On each side of a tracked robot kit, the drive gearmotor needs a carrier behind the frame's side plate. Measure from the low front axle, rearward and up.

The side plate is 3 mm thick and ends 68 mm back. Two M4 threads of a cross beam lie behind it at 48 and 64 mm, both 8 mm up, and your part goes on its outer face. The gearmotor's mounting face is flush with that outer face; its two M4 threads are 96 mm back, 8 mm above and below axle height. Its round nose, 10 mm across, sticks out at 120 mm. An axle spacer, 7 mm across, occupies the datum.

The track's pull on the drive wheel reaches 34 N forward, 14.5 mm outside the mounting face. The track's guide lugs pass 3.5 mm outside that face. Pupils reuse the piece with M4 parts on an 8 mm grid. We need 100,000 a year.

A flat strip does this: it laps over the side plate and runs on to the gearmotor. I make it 88 × 24 × 3 mm, from 12 to 100 mm behind the datum, clear of both the spacer and the nose. At 3 mm thick it leaves 0.5 mm to the lugs.

The pull acts 13 mm from the plate's middle, so it bends the strip by 34 × 13 = 442 N mm. Where two holes and a wide bulge of the slot lie side by side, 8.1 mm of width is left, and the stress is 36 MPa. That is low for 6061-T6.

Eight pairs of 4.2 mm holes stand 16 mm apart across the strip. The pairs 36 and 52 mm from its front end meet the beam, and the last, at 84 mm, meets the gearmotor. The others, a single hole at each end and a slot along the middle serve rebuilding.

Outline and slot are blanked in a progressive die. The holes lie 1.9 mm from the edge, less than the thickness, so they are drilled to keep the edge straight. Anodising finishes it.

The part in CadQuery (millimetres):

```python
"""Straight plate: x runs rearward from its front end, 12 mm behind the low front axle, y up from axle height, z through the thickness."""

import cadquery as cq

GRID = 8
PITCH = 2 * GRID
HOLE = 4.2  # clears M4
STRIP = 24  # width of beams, plates and bracket
PLATE_T = 3
PLATE_R = 1.5
SLOT_BULGE = 7.5
STRAIGHT_L = 88
STRAIGHT_COLUMNS = (4, 12, 20, 36, 52, 68, 76, 84)

holes = [(x, y) for x in STRAIGHT_COLUMNS for y in (-GRID, GRID)] + [(STRAIGHT_COLUMNS[0], 0), (STRAIGHT_COLUMNS[-1], 0)]
bulges = list(range(STRAIGHT_COLUMNS[1], STRAIGHT_COLUMNS[-1], PITCH))

result = (
    cq.Workplane("XY")
    .box(STRAIGHT_L, STRIP, PLATE_T, centered=(False, True, False))
    .edges("|Z")
    .fillet(PLATE_R)
    .faces(">Z")
    .workplane(origin=(0, 0, 0))
    .pushPoints([((bulges[0] + bulges[-1]) / 2, 0)])
    .slot2D(bulges[-1] - bulges[0] + HOLE, HOLE)
    .cutThruAll()
    .pushPoints(holes)
    .hole(HOLE)
    .pushPoints([(x, 0) for x in bulges])
    .hole(SLOT_BULGE)
)
```
